Needed: the guide for the two opposed jaws of an electric gripper. Zero height is its seat on the gripper's body; X is the jaw travel.

- Two steel sliders, at Y ±15: foot 13.8 wide and 6.94 high with its underside at 7.03, neck 5.94 wide. They enter from the ends, and each has a rack on its inner flank.
- Pinion between them: 20 mm across, teeth up to 14.9. Its 15 mm washer and screw head end at 17.7.
- Body: boss 29 mm wide and 6.8 high with an O-ring, 4 mm dowels at (18, 26.5) and (−18, −26.5) standing 11 mm, M4 threads at (±32, ±26).
- Travel stops: M6 dog-point screws from below at (8, −18) and (−8, 18).
- Fingers sweep across at 21.
- Each slider brings 300 N, along or across, at height 49.
- Grease, chips, coolant; 2 million cycles between greasings. 800 a year.

Steel sliders need a hard, light partner, so this is milled from 6061-T6 and hard anodised 25 µm. Both T-slots are cut in one holding, which keeps them parallel; otherwise the racks would close in on the pinion along the travel.

The slots are 14 × 7 mm with a 6 mm neck. The neck guides sideways with 0.06 mm play before coating, while the flanks stay 0.2 mm free because one of them carries teeth. Lips 6 mm thick hold the sliders down against tilt. The slots run out at both ends, so chips and coolant can leave.

At 20 mm high the head stays 1 mm below the fingers. Stepped bores clear boss, pinion and screw and leave a closed 1.8 mm roof above them. Pockets from below save weight but keep 3.5 mm under the slots. Conical mouths lead the O-ring and the dowels in.

Both dowel holes are plugged for anodising, so they stay bare and 4.02 mm wide, and the m6 dowels, which measure 4.004 to 4.012 mm, slip in with 0.008 to 0.016 mm play. The 25 µm coat would close the holes to 3.995 mm, and the dowels would jam by 0.009 to 0.017 mm.

CAD program (CadQuery, mm):

```python
"""Guide head."""

import math
import cadquery as cq

CLEAR = {2: 2.2, 2.5: 2.9, 3: 3.4, 4: 4.5, 5: 5.5, 6: 6.6}  # clearance holes
LEAD_IN = 0.5  # chamfer on bores and spigots
EDGE = 0.3  # broken edges
RIM_R = 51.5
FLAT_Y = 31.5
BLEND_R = 7  # on the head's corners
BOSS_D = 29
POCKET_R = 5.2
DOWELS = [(18, 26.5), (-18, -26.5)]
HEAD_H, HEAD_EDGE_R = 20, 1
HEAD_SCREW_X = 32
HEAD_SCREW_Y = 26
HEAD_SPOT_D = 7.8
HEAD_SPOT_DEPTH = 5
SLOT_Y, SLOT_FLOOR, SLOT_W, SLOT_H, NECK_W = 15, 7, 14, 7, 6
HEAD_POCKETS = [(BOSS_D + 0.2, SLOT_FLOOR + 0.3), (21.5, 15.4), (16, 18.2)]  # over boss, pinion and pinion screw
HEAD_LEAD_ANGLE = 60  # of the cones that lead the boss's O-ring and the dowels in
HEAD_WINGS = [(18, 45.5, 38, 3.5), (18, 45.5, 12, 17)]  # lightening pockets: from x, to x, width and depth
STOP_X = 8
STOP_Y = 18
STOP_D = 6
STOPS = [(STOP_X, -STOP_Y), (-STOP_X, STOP_Y)]
HEAD_DOWEL_D, HEAD_DOWEL_DEPTH = 4.02, 12  # a slip fit; the holes are plugged for anodising

top = cq.Workplane("XY", origin=(0, 0, HEAD_H))
underside = cq.Workplane(cq.Plane((0, 0, 0), (1, 0, 0), (0, 0, -1)))  # its y axis points to -y


def pocket_pair(x0, x1, width, depth):
    """Two pockets, one on each side of the axis."""
    return (
        cq.Workplane("XY")
        .rarray(x0 + x1, 1, 2, 1)
        .rect(x1 - x0, width)
        .extrude(depth)
        .edges("|Z")
        .fillet(POCKET_R)
    )


corner_x = math.sqrt(RIM_R**2 - FLAT_Y**2)
head = (
    cq.Workplane("XY")
    .moveTo(-corner_x, -FLAT_Y)
    .lineTo(corner_x, -FLAT_Y)
    .threePointArc((RIM_R, 0), (corner_x, FLAT_Y))
    .lineTo(-corner_x, FLAT_Y)
    .threePointArc((-RIM_R, 0), (-corner_x, -FLAT_Y))
    .close()
    .extrude(HEAD_H)
    .edges("|Z")
    .fillet(BLEND_R)
)
head = head.faces(">Z").edges().fillet(HEAD_EDGE_R)
head = head.faces("<Z").edges().chamfer(EDGE)

# two T-slots
lip_z = SLOT_FLOOR + SLOT_H
half_slot = [
    (SLOT_W / 2, SLOT_FLOOR),
    (SLOT_W / 2, lip_z),
    (NECK_W / 2 + EDGE, lip_z),  # clears the corner that the grinding wheel leaves on the slider
    (NECK_W / 2, lip_z + EDGE),
    (NECK_W / 2, SLOT_FLOOR + HEAD_H),
]
slot = (
    cq.Workplane("YZ")
    .polyline(half_slot + [(-y, z) for y, z in reversed(half_slot)])
    .close()
    .extrude(RIM_R + 1, both=True)
)
for y in (-SLOT_Y, SLOT_Y):
    head = head.cut(slot.translate((0, y, 0)))

for d, depth in HEAD_POCKETS:
    head = head.cut(cq.Workplane("XY").circle(d / 2).extrude(depth))
mouth_r = HEAD_POCKETS[0][0] / 2
lead_h = LEAD_IN / math.tan(math.radians(HEAD_LEAD_ANGLE / 2))
head = head.cut(cq.Workplane(obj=cq.Solid.makeCone(mouth_r + LEAD_IN, mouth_r, lead_h)))

for x0, x1, width, depth in HEAD_WINGS:
    head = head.cut(pocket_pair(x0, x1, width, depth))

head = (
    head.copyWorkplane(top)
    .rarray(2 * HEAD_SCREW_X, 2 * HEAD_SCREW_Y, 2, 2)
    .cboreHole(CLEAR[4], HEAD_SPOT_D, HEAD_SPOT_DEPTH)
)
head = (
    head.copyWorkplane(top)
    .rarray(2 * HEAD_SCREW_X, 2 * HEAD_SCREW_Y, 2, 2)
    .cskHole(HEAD_SPOT_D, HEAD_SPOT_D + 2 * EDGE, 90, 1)
)
head = (
    head.copyWorkplane(underside)
    .pushPoints([(x, -y) for x, y in DOWELS])
    .cskHole(HEAD_DOWEL_D, HEAD_DOWEL_D + 2 * LEAD_IN, HEAD_LEAD_ANGLE, HEAD_DOWEL_DEPTH)
)
head = (
    head.copyWorkplane(underside)
    .pushPoints([(x, -y) for x, y in STOPS])
    .hole(STOP_D, SLOT_FLOOR + 1)  # M6, for the stop screws
)

result = head
```
